Design the plate that closes a small robot's chest. It ties the two chest sides together, carries the servo that turns the head, and gives the front and rear covers something to fix to.

Measure from the neck axis, at the level of the chest sides' tops.

- Chest sides: tops from x = 45 to 57 on each side, 40 deep, with 2.3 mm pilots at x = ±51, y = ±14.5.
- Covers: inner faces at y = ±31, side walls at x = ±71; 3.2 mm holes at x = ±21 and ±65, 3.5 up.
- Neck servo: body 22.8 x 12.2, reaching 16.7 behind the axis and 6.1 ahead. Undersides of its ears 3 up; ear holes 19.2 behind and 8.6 ahead. Its lead leaves the front end, low down, and has to pass with the servo.
- Pitch servos of the arms, below the plate: the lead of each, 2.4 thick, rises to the plate's underside at x = ±12.2, between the neck axis and 15.2 ahead of it.
- Two dummy barrels stand on top, each aimed at assembly by turning it about a screw at x = ±37, y = 0, which then clamps it.
- A plain stud, 6 mm thick and 10 high, stands on top at x = 27, y = -14 and carries nothing.
- Load: an arm tilts its chest side with up to 1.1 N m.

The plate takes screws from above and from its edges, so I make it 7 mm thick: enough for a 2.3 mm pilot in the middle of the edge. It is sintered PA12, 141.4 x 62 mm, which leaves 0.3 mm to the covers' side walls.

Between the screw positions it is hollowed from below to a 2.5 mm skin, and a 10 mm boss is left round each barrel screw. The four screws into the chest sides are sunk, with 3.5 mm under their heads.

The servo is the awkward part, because its lead sticks out at one end. I make the opening 4.5 mm wider than the servo needs and put a notch 4 mm wide at its front end. The servo goes down beside its place with the lead in the notch, then slides home. The seat under its ears is 8 mm deep, so the small tapping screws get full thread.

CAD program (build123d, mm):

```python
"""Chest top. The chest sides' tops lie at z = 357; the robot's front is toward -y, its left toward +x."""

from build123d import *

RIGHT, LEFT = -1, 1
SIDES = {RIGHT: "right", LEFT: "left"}
WALL = 2
PLAY = 0.3
PILOT, PILOT_SMALL = 2.3, 1.7  # for tapping screws 2.9 and 2.2
CLEAR = 3.2
HEAD_ROOM = 6.2  # counterbore for a 2.9 or M3 head
PILOT_DEEP = 9
MICRO_X = (-16.7, 6.1)
MICRO_W = 12.2
MICRO_HOLES = (-19.2, 8.6)
NECK_Z, NECK_SHIFT = 360, 4.5  # the servo is lowered beside its place, where a notch passes its lead
CHEST_HALF_W, CHEST_HALF_D, CHEST_Z = 73, 33, (268, 364)
TOP_T = 7
CHEST_SCREWS_X = (-65, -21, 21, 65)
CHEST_SIDE_X = (45, 57)
TOP_SCREWS = [(s * sum(CHEST_SIDE_X) / 2, y) for s in SIDES for y in (-14.5, 14.5)]
SWIVEL_X = 37
STUD_AT = (27, -14)
ADD, CUT = Mode.ADD, Mode.SUBTRACT
ON_FLOOR = (Align.CENTER, Align.CENTER, Align.MIN)
X, Y, Z = Vector(1, 0, 0), Vector(0, 1, 0), Vector(0, 0, 1)


def both(half):
    return -half, half


def about(middle, size):
    return middle - size / 2, middle + size / 2


def block(x, y, z, mode=ADD):
    with Locations((sum(x) / 2, sum(y) / 2, sum(z) / 2)):
        Box(abs(x[1] - x[0]), abs(y[1] - y[0]), abs(z[1] - z[0]), mode=mode)


def rod(d, axis, span, at=(0, 0), mode=ADD, end_d=None):
    """A cylinder or cone along x, y or z; at gives its other two coordinates."""
    start = Vector(*at[: "xyz".index(axis)], span[0], *at["xyz".index(axis) :])
    with Locations(Plane(start, z_dir={"x": X, "y": Y, "z": Z}[axis] * (span[1] - span[0]))):
        if end_d is None:
            Cylinder(d / 2, abs(span[1] - span[0]), align=ON_FLOOR, mode=mode)
        else:
            Cone(d / 2, end_d / 2, abs(span[1] - span[0]), align=ON_FLOOR, mode=mode)


def holes(d, axis, span, *points):
    for at in points or [(0, 0)]:
        rod(d, axis, span, at, CUT)


NECK_SERVO = Plane((0, 0, NECK_Z), -Y, Z)

low, high = CHEST_Z[1] - TOP_T, CHEST_Z[1]
half_d = CHEST_HALF_D - WALL
with BuildPart() as top:
    block(both(CHEST_HALF_W - WALL - PLAY), both(half_d), (low, high))
    for s in SIDES:
        block((s * 12, s * (CHEST_SIDE_X[0] - 3)), both(half_d - 11), (low, high - 2.5), CUT)
        block((s * (CHEST_SIDE_X[1] + 1), s * (CHEST_HALF_W - 2 * WALL - PLAY)), both(half_d - 11), (low, high - 2.5), CUT)
        holes(PILOT, "y", (s * half_d, s * (half_d - PILOT_DEEP)), *[(x, high - TOP_T / 2) for x in CHEST_SCREWS_X])
        rod(10, "z", (low, high), (s * SWIVEL_X, 0))
        holes(PILOT, "z", (low, high), (s * SWIVEL_X, 0))
    rod(6, "z", (high, high + 10), STUD_AT)
    holes(CLEAR, "z", (low, high), *TOP_SCREWS)
    holes(HEAD_ROOM, "z", (low + 3.5, high), *TOP_SCREWS)
    with Locations(NECK_SERVO):
        ends, near, far = (MICRO_HOLES[0] - 3, MICRO_HOLES[1] + 3), -MICRO_W / 2, MICRO_W / 2 + NECK_SHIFT
        block(ends, (near - 2, far), (-8, 0))  # open at the far side, where the left pitch servo's lead rises
        block(ends, (near - 0.4, far + 0.4), (0, TOP_T), CUT)
        block((MICRO_X[0] - 0.25, MICRO_X[1] + 0.25), (near - 0.25, far + 0.25), (-8, 0), CUT)
        block((MICRO_X[1], MICRO_X[1] + 3.5), about(NECK_SHIFT, 4), (-8, 0), CUT)  # way for the lead
        holes(PILOT_SMALL, "z", (-8, 0), *[(x, 0) for x in MICRO_HOLES])

result = top.part
```
